A welding robot's fixed foot bolts to a pedestal with four M16 on a 300 mm square and carries the hollow waist reducer. Heights are from the floor, radii from the waist axis. The reducer's face lies at 82 mm, with a Ø140 pilot and nine M10 threads on Ø108 reached from below; a Ø50 cable tube turns through its middle in a 50 × 58 × 4 seal. A coiled cable band needs radius 144 clear from 2 to 62 mm, above a tray on four M3 on Ø304. Beyond radius 113 the turret turns above 150 mm, and beyond 149 above 141; below 180 mm it reaches no further out than radius 196; its padded Ø22 stop pin, at radius 125 and reaching down to 92 mm, points forward at zero and must be halted near ±171°. A connector panel of 186 × 120 mm closes the rear at 272 mm, and a battery lid of 65 × 150 mm lies at 170 mm. The reducer's old grease leaves under the deck by an M6 elbow, 11 mm high, and a hose to the panel. Two Ø8 dowels on Ø360 place the foot on the pedestal, and an M6 screw in the rear box earths it. Overturning moment 1,120 N m; 1,500 a year.

The cable room, rear box and battery well are hollows that open into each other, so I core them in one grey iron sand casting. Iron is stiff and cheap, and a fixed foot may be heavy. The skirt is about 10 mm thick.

Four separate feet, 28 mm thick at the bolts, reach out to the pedestal's corners and save the iron of a full square flange. The overturning moment pulls 1,120/(2 × 0.3) = 1.9 kN on each of two bolts. With the arm over a corner it pulls 1,120/(0.3 × √2) = 2.6 kN on one, which an M16 bears easily.

The band leaves nothing free below 62 mm. The reducer's screw heads are therefore sunk 10 mm into the deck, which leaves 10 mm of iron under each, and the tube seal sits in a recess. A rib cast on the deck at the rear, 14 mm wide at its nose and wider at the wall, meets the stop pin. Sole, deck, rear and well are milled, with the seats and screw faces; the rest stays as cast.

The model, in build123d:

```python
"""Base."""

import functools
import math
from collections import namedtuple
from build123d import *

Holes = namedtuple("Holes", "face level places d depth kind pitch", defaults=["clear", None])
Seat = namedtuple("Seat", "face level centre d depth cored", defaults=[0])
Facing = namedtuple("Facing", "face level outline")
Cycloid = namedtuple("Cycloid", "hub body rim length rim_from rim_to bore hub_screw hub_places rim_screw rim_places o_ring pinion spur", defaults=[None, None])
Bearing = namedtuple("Bearing", "bore outside width")
WAY = {"+X": (1, 0, 0), "-X": (-1, 0, 0), "+Y": (0, 1, 0), "-Y": (0, -1, 0), "+Z": (0, 0, 1), "-Z": (0, 0, -1)}


def spot(axis, level, place=(0, 0)):
    u, v = place[:2]
    return {"X": (level, u, v), "Y": (u, level, v), "Z": (u, v, level)}[axis[-1]]


def stand(face, level, place=(0, 0), spin=0):
    """A place on a face, with z pointing out of it."""
    plane = Plane(spot(face, level, place), x_dir=(0, 1, 0) if face[1] == "X" else (1, 0, 0), z_dir=WAY[face])
    return plane.location * Rot(0, 0, spin)


def polar(radius, angle, centre=(0, 0)):
    return centre[0] + radius * math.cos(math.radians(angle)), centre[1] + radius * math.sin(math.radians(angle))


def ring(d, count, start=0, centre=(0, 0)):
    """Places on a bolt circle."""
    return [polar(d / 2, start + k * 360 / count, centre) for k in range(count)]


def grid(us, vs):
    return [(u, v) for u in us for v in vs]


def sign(face):
    return 1 if face[0] == "+" else -1


def gauge_hole(face, level, place):
    """Each joint has one on either link. A gauge with two pins enters both only at the joint's zero, where the encoder is set."""
    return Holes(face, level, [place], 4, 6.5, "ream to point")


def swung(places, angle):
    return [(*polar(math.hypot(u, v), math.degrees(math.atan2(v, u)) + angle), *radius) for u, v, *radius in places]


def oblong(u0, u1, v0, v1, radius=0):
    return [(u0, v0, radius), (u1, v0, radius), (u1, v1, radius), (u0, v1, radius)]


PITCH = {3: 0.5, 4: 0.7, 5: 0.8, 6: 1, 8: 1.25, 10: 1.5, 12: 1.75, 16: 2}
TAP_DRILL = {3: 2.5, 4: 3.3, 5: 4.2, 6: 5, 8: 6.8, 10: 8.5, 12: 10.2}
CLEAR = {3: 3.4, 4: 4.5, 5: 5.5, 6: 6.6, 8: 9, 10: 11, 12: 13.5}
SINK = {CLEAR[3]: 6.8, CLEAR[4]: 10}  # the countersink by its hole
STOCK = 3
DRAFT = 1.5
LEAD_IN = 0.5
GASKET_SQUEEZED = 0.8
J1_UNIT = Cycloid(140, 182, 222, 68, 38, 54, 64, 10, ring(108, 9), 10, ring(204, 8, 22.5), 84)  # RV-50C class
BASE_R, BASE_SHOULDER, BASE_NECK_R, BASE_TOP, BASE_PARTING = 156, 137, 146, 147, 10
FOOT_TOP, FOOT = 28, [(120, -52), (238, -27, 26), (238, 27, 26), (120, 52)]
REAR_X, REAR_HALF = 272, 96
WELL_TOP, WELL = 170, oblong(204, REAR_X - 1, -76, 76, 8)  # the battery well
J1_FACE, DECK_TOP, DECK_UNDER = 82, 86, 62
STOP_RIB = [(115, -7, 4), (144, -11.5, 4), (144, 11.5, 4), (115, 7, 4)]
STOP_RIB_TOP = 110
J1_TUBE_SEAL = Bearing(50, 58, 4)
FLOOR_HOLES = Holes("+Z", FOOT_TOP, grid((-150, 150), (-150, 150)), 18, FOOT_TOP)
FLOOR_SPOTS = Holes("+Z", FOOT_TOP + 2, FLOOR_HOLES.places, 34, 2, "flat")
FLOOR_DOWELS = Holes("-Z", 0, ring(360, 2, 45), 8, 10, "ream")  # put a replacement robot in the same place
BASE_GAUGE = gauge_hole("-X", -153.5, (0, 126))
BASE_SOLE = Facing("-Z", 0, oblong(-185, 185, -185, 185))
BASE_DECK = Facing("-Z", DECK_UNDER, oblong(-72, 72, -72, 72, 25))
BASE_REAR = Facing("+X", REAR_X - GASKET_SQUEEZED, oblong(-100, 100, 0, 140))
BASE_WELL = Facing("+Z", WELL_TOP - GASKET_SQUEEZED, oblong(200, 276, -80, 80))
REAR_WINDOW, WELL_WINDOW = oblong(-80, 80, 20, 124, 8), oblong(215, 260, -64, 64, 5)
REAR_UNDER, REAR_FLOOR = 6, 16
BASE_PILOT = Seat("+Z", DECK_TOP, (0, 0), J1_UNIT.hub, DECK_TOP - J1_FACE)
DECK_RECESS = Holes("-Z", DECK_UNDER, [(0, 0)], 62, 11, "flat")
RECESS_TOP = DECK_UNDER + DECK_RECESS.depth
BASE_BORE = Holes("-Z", RECESS_TOP, [(0, 0)], J1_TUBE_SEAL.bore + 1, J1_FACE - RECESS_TOP, "flat")
BASE_SEAL_SEAT = Seat("-Z", RECESS_TOP, (0, 0), J1_TUBE_SEAL.outside, J1_TUBE_SEAL.width)
J1_HUB_SINKS = Holes("-Z", DECK_UNDER, J1_UNIT.hub_places, 18, 10, "flat")
J1_HUB_HOLES = Holes("-Z", DECK_UNDER + J1_HUB_SINKS.depth, J1_UNIT.hub_places, CLEAR[10], J1_FACE - DECK_UNDER - J1_HUB_SINKS.depth)
J1_SUMP = Holes("+Z", J1_FACE, [(0, 0)], 80, 3, "flat")
GREASE_ANGLE = -20  # between two of the reducer's screws
GREASE_CHANNEL = swung(oblong(18, 90, -6, 6, 5.5), GREASE_ANGLE)
J1_OUTLET_TAP = Holes("-Z", RECESS_TOP, [polar(36, GREASE_ANGLE)], 6, J1_FACE - J1_SUMP.depth - RECESS_TOP, "tap through")
DRAIN_HOLES = Holes("+Z", DECK_TOP, ring(250, 6, 30), CLEAR[6], 16)
PLATE_TAPS = Holes("+X", BASE_REAR.level, grid((-86, 86), (28, 71, 114)), 5, 11, "tap")
LID_TAPS = Holes("+Z", BASE_WELL.level, grid((214, 261), (-69, 69)), 4, 10, "tap")
EARTH_SPOT = Holes("+Z", REAR_FLOOR + 6, [(234, -48)], 22, STOCK, "flat")
BASE_EARTH_TAP = Holes("+Z", EARTH_SPOT.level - STOCK, EARTH_SPOT.places, 6, EARTH_SPOT.level - STOCK - REAR_UNDER, "tap through")
TRAY_EAR = 27
TRAY_SEATS = Holes("-Z", 0, ring(304, 4, 45), TRAY_EAR + 1, 2, "flat")  # the tray's ears lie just within the sole
TRAY_TAPS = Holes("-Z", TRAY_SEATS.depth, TRAY_SEATS.places, 3, 8, "tap")
TRAY_RELIEFS = [Seat("-Z", TRAY_TAPS.level, place, TRAY_TAPS.d, 1) for place in TRAY_TAPS.places]  # so that the sunk heads bear on the tray alone


def across(axis, level):
    """The sketch plane across an axis."""
    return {"X": Plane.YZ.offset(level), "Y": Plane.XZ.offset(-level), "Z": Plane.XY.offset(level)}[axis[-1]]


def sketch(outline, plane=Plane.XY):
    """A polygon whose corners are rounded where they name a radius."""
    area = sum(a[0] * b[1] - b[0] * a[1] for a, b in zip(outline, [*outline[1:], outline[0]]))
    with BuildSketch(plane) as drawn:
        Polygon(*[corner[:2] for corner in (outline if area > 0 else outline[::-1])], align=None)
        for u, v, *radius in outline:
            if any(radius):
                fillet(drawn.vertices().sort_by_distance((u, v, 0))[0], radius[0])
    return drawn.sketch


def prism(axis, outline, start, end, taper=0, mode=Mode.ADD):
    way = WAY[("+" if end > start else "-") + axis[-1]]
    face = sketch(outline, across(axis, start)).face()
    return extrude(face if face.normal_at().dot(Vector(way)) > 0 else -face, abs(end - start), taper=taper, mode=mode)


def drafted(axis, outline, low, parting, high, mode=Mode.ADD):
    """A prism with draft both ways from the parting."""
    add(prism(axis, outline, parting, low, DRAFT, Mode.PRIVATE) + prism(axis, outline, parting, high, DRAFT, Mode.PRIVATE), mode=mode)


def turned(profile, axis="Z", centre=(0, 0), mode=Mode.ADD):
    place = stand("+" + axis[-1], 0, centre)
    return revolve(sketch(profile, Plane(place * Plane.XZ.location)), Axis(place.position, WAY["+" + axis[-1]]), mode=mode)


def boss(axis, d, root, tip, centre=(0, 0), slope=3, mode=Mode.ADD):
    """A round boss, d at its tip, that widens toward its root."""
    return turned([(0, root), (d / 2 + abs(tip - root) * math.tan(math.radians(slope)), root), (d / 2, tip), (0, tip)], axis, centre, mode)


def faced(*pads):
    """Takes the stock off."""
    for face, level, outline in pads:
        prism(face, outline, level, level + sign(face) * 3 * STOCK, mode=Mode.SUBTRACT)


def bored(*seats):
    for seat in seats:
        way, r = sign(seat.face), seat.d / 2
        floor = seat.level - way * seat.depth
        turned([(0, seat.level), (r + LEAD_IN, seat.level), (r, seat.level - way * LEAD_IN), (r, floor), (0, floor)], seat.face, seat.centre, Mode.SUBTRACT)


def drill_depth(holes):
    """How deep the drill's full diameter goes."""
    return holes.depth + {"tap": 2.5 * PITCH.get(holes.d, 0), "ream": 1}.get(holes.kind, 0)


def drill_d(holes):
    if "tap" in holes.kind:
        return holes.d - holes.pitch if holes.pitch else TAP_DRILL[holes.d]
    return holes.d - (0.2 if holes.d < 13 else 0.5) * ("ream" in holes.kind)


def drilled(*patterns):
    for holes in patterns:
        profile = [(0, 0), (holes.d / 2, 0), (holes.d / 2, -holes.depth), (0, -holes.depth)]
        if holes.kind in ("tap", "ream"):
            r, deep = drill_d(holes) / 2, drill_depth(holes)
            profile[3:] = [(r, -holes.depth), (r, -deep), (0, -deep - 0.6 * r)]
        elif holes.kind == "ream to point":
            profile[3] = (0, -holes.depth - 0.3 * drill_d(holes))
        elif holes.kind == "sunk":
            profile[1:2] = [(SINK[holes.d] / 2, 0), (holes.d / 2, (holes.d - SINK[holes.d]) / 2)]
        hole = turned(profile, mode=Mode.PRIVATE)
        with Locations(*[stand(holes.face, holes.level, place) for place in holes.places]):
            add(hole, mode=Mode.SUBTRACT)


def blend(piece, radius):
    """Rounds the corner in which the last feature met the rest."""
    fillet(piece.edges(Select.NEW), radius)


@functools.cache
def base_skin():
    with BuildPart() as foot:
        drafted("Z", FOOT, -STOCK, BASE_PARTING, FOOT_TOP + 1.5)
        fillet(foot.edges().group_by(Axis.Z)[-1], 4)
    with BuildPart() as skin:
        turned([(0, -STOCK), (BASE_R - 0.5, -STOCK), (BASE_R, BASE_PARTING), (BASE_R - 3, BASE_SHOULDER, 2), (BASE_NECK_R, BASE_SHOULDER, 3), (BASE_NECK_R - 1, BASE_TOP), (0, BASE_TOP)])
        with PolarLocations(0, 4, 45):
            add(foot.part)
        blend(skin, 8)
        drafted("Z", oblong(100, REAR_X + STOCK + 2, -REAR_HALF, REAR_HALF, 6), REAR_UNDER, BASE_PARTING, BASE_SHOULDER - 3)
        prism("Z", WELL, BASE_SHOULDER - 5, WELL_TOP + STOCK, DRAFT)
        blend(skin, 2)
        turned([(0, DECK_TOP), (138, DECK_TOP, 5), (140, BASE_TOP), (0, BASE_TOP)], mode=Mode.SUBTRACT)
        prism("Z", STOP_RIB, DECK_TOP - 1, STOP_RIB_TOP, DRAFT)
    return skin.part


@functools.cache
def base_room():
    with BuildPart() as room:
        prism("X", oblong(-85, 85, REAR_FLOOR, 125, 8), 160, REAR_X - 18)
        fillet(room.edges().filter_by(Axis.X, reverse=True), 2.5)
        turned([(0, -30), (145, -30), (146, -STOCK), (144, DECK_UNDER + 10, 8), (76, DECK_UNDER + 10, 6), (68, DECK_UNDER - STOCK), (0, DECK_UNDER - STOCK)])
        prism("X", oblong(-66, 66, 18, 68, 10), 110, 175)
        prism("X", REAR_WINDOW, REAR_X - 20, REAR_X + 30)
        prism("Z", WELL_WINDOW, 110, WELL_TOP + 20)
        boss("Z", EARTH_SPOT.d - 4, REAR_FLOOR, EARTH_SPOT.level, EARTH_SPOT.places[0], 20, Mode.SUBTRACT)
    return room.part


with BuildPart() as base:
    add(base_skin())
    add(base_room(), mode=Mode.SUBTRACT)
    faced(BASE_SOLE, BASE_DECK, BASE_REAR, BASE_WELL)
    drilled(DECK_RECESS, BASE_BORE)
    prism("Z", GREASE_CHANNEL, DECK_UNDER, RECESS_TOP, mode=Mode.SUBTRACT)
    bored(BASE_PILOT, BASE_SEAL_SEAT)
    drilled(FLOOR_SPOTS, FLOOR_HOLES, FLOOR_DOWELS, J1_HUB_SINKS, J1_HUB_HOLES, J1_SUMP, J1_OUTLET_TAP, DRAIN_HOLES, PLATE_TAPS, LID_TAPS, BASE_GAUGE)
    drilled(TRAY_SEATS, TRAY_TAPS, EARTH_SPOT, BASE_EARTH_TAP)
    bored(*TRAY_RELIEFS)

result = base.part
```
